We need a cover for the latch and connector block on top of a drone's cargo release. It keeps two sliding pawls and a push button in their open-topped ways and closes the connector pocket. From the middle of the block's rear edge, the surface to cover is 44.5 mm long and 37 mm wide, with corner radii of 1 mm at the rear and 2 mm at the front. M2 threads, 4.6 mm deep, lie 13.5 and 29.5 mm forward, 14.5 mm to either side. The cargo's weight does not pass through it; it only sees the latch parts, sprung with 3.5 N at most. The top slides into the aircraft's socket at every fitting, in all weathers. Yearly quantity: 300.

With no cargo load to carry, a flat sheet is enough. I laser-cut it from 1.2 mm 5052-H32, countersink it, bevel the edge, tumble and anodise it. Its outline follows the block, corner radii included, so no edge stands proud to catch in the aircraft's socket.

The thickness comes from the screws. An M2 countersunk head is 3.8 mm across and sinks 0.8 mm over a 2.2 mm hole, which leaves 0.4 mm of sheet under the cone and the top flush. An M2 × 5 screw then reaches 3.8 mm into the 4.6 mm thread, so it clamps before it bottoms.

The upper edge is bevelled by 0.7 mm all round, which leads the unit into the socket and takes away the sharp edge for gloves. The underside stays plain, because the pawls and the button slide against it.

CAD program (CadQuery, mm):

```python
"""Mount lid, underside at z = 0. x points forward; the origin lies 31 mm forward of the middle of the block's rear edge."""

import cadquery as cq

M2_CLEAR = 2.2
SMALL_HEAD_D = 3.8  # DIN 7991 M2
MOUNT_X0 = -31
MOUNT_X1 = 11
MOUNT_W = 37
MOUNT_R = 1
FACE_T = 2.5
FACE_R = 2
LID_T, LID_BEVEL = 1.2, 0.7
LID_SCREWS = [(x, y) for x in (-17.5, -1.5) for y in (-14.5, 14.5)]


lid = (
    cq.Workplane("XY", origin=(MOUNT_X0, 0, 0))
    .box(MOUNT_X1 + FACE_T - MOUNT_X0, MOUNT_W, LID_T, centered=(False, True, False))
    .edges("|Z and >X")
    .fillet(FACE_R)
    .edges("|Z and <X")
    .fillet(MOUNT_R)
    .faces(">Z")
    .edges()
    .chamfer(LID_BEVEL)
    .faces(">Z")
    .workplane(origin=(0, 0, LID_T))
    .pushPoints(LID_SCREWS)
    .cskHole(M2_CLEAR, SMALL_HEAD_D, 90)
)

result = lid
```
